- A mount on a bed's back section for the bracket of a side rail. Two carry each rail.
- Datum: the centre height and outer face of the section's side tube, which is 20 mm high with 4 mm corner radii.
- The bracket is a strip 40 mm wide and 8 mm thick, centred 45 mm out from that face. Its top lies 8 mm below the tube's centre, and it is pulled up against this part by an M8 x 20 stud or screw from below.
- The mattress lies 10 mm above the tube's centre, and this part must stay under it.
- Leaning on the rail twists each mount with up to 86 N·m about the tube's length.
- The rail is taken off and refitted at home.
- 8,000 a year.

Twist and a thread that gets used again both ask for a solid block. I saw 62 mm lengths of 40 x 16 mm mild steel bar and drill and tap one M8 hole through each, 45 mm from the welded end. The other 17 mm gives the bracket a seat beyond the screw.

At 16 mm high, centred on the tube, the block's underside meets the bracket and its top stays 2 mm below the mattress. It is also nearly as deep as the tube, so the welds lie at the tube's stiff corners and not in the middle of its thin wall.

At the hole, 86 N·m on the remaining 32 x 16 mm gives 63 MPa. The screw resists the same twist over about 17 mm, a pull of some 5 kN, and it has 12 mm of thread in the block. The thread is masked when the section is coated.

CAD program (CadQuery, mm):

```python
"""Rail lug. The origin is on the hole's axis at the tube's centre height; y points outward, and the tube's outer face is at y = -45."""

import cadquery as cq

FRAME = (30, 40, 3)
FRAME_Y = 380
FRAME_OUT = FRAME_Y + FRAME[0] / 2
BOLT_D = 8
DECK, DECK_Y = (30, 20, 2), FRAME_Y
DECK_OUT = DECK_Y + DECK[0] / 2
RAIL_LUG = (40, 62, 16)
CARRIER = (40, 8)
FINGER_GAP = 25
CARRIER_Y = FRAME_OUT + FINGER_GAP + CARRIER[0] / 2
LUG_SPAN = (DECK_OUT - CARRIER_Y, DECK_OUT - CARRIER_Y + RAIL_LUG[1])

# Nearly as deep as the back's tube, so that its welds lie on the tube's corners; a knob or a screw draws the carrier up against it
lug = (
    cq.Workplane("XY")
    .box(*RAIL_LUG)
    .translate((0, sum(LUG_SPAN) / 2, 0))
    .faces(">Z")
    .workplane(origin=(0, 0, 0))
    .hole(BOLT_D)
)

result = lug
```
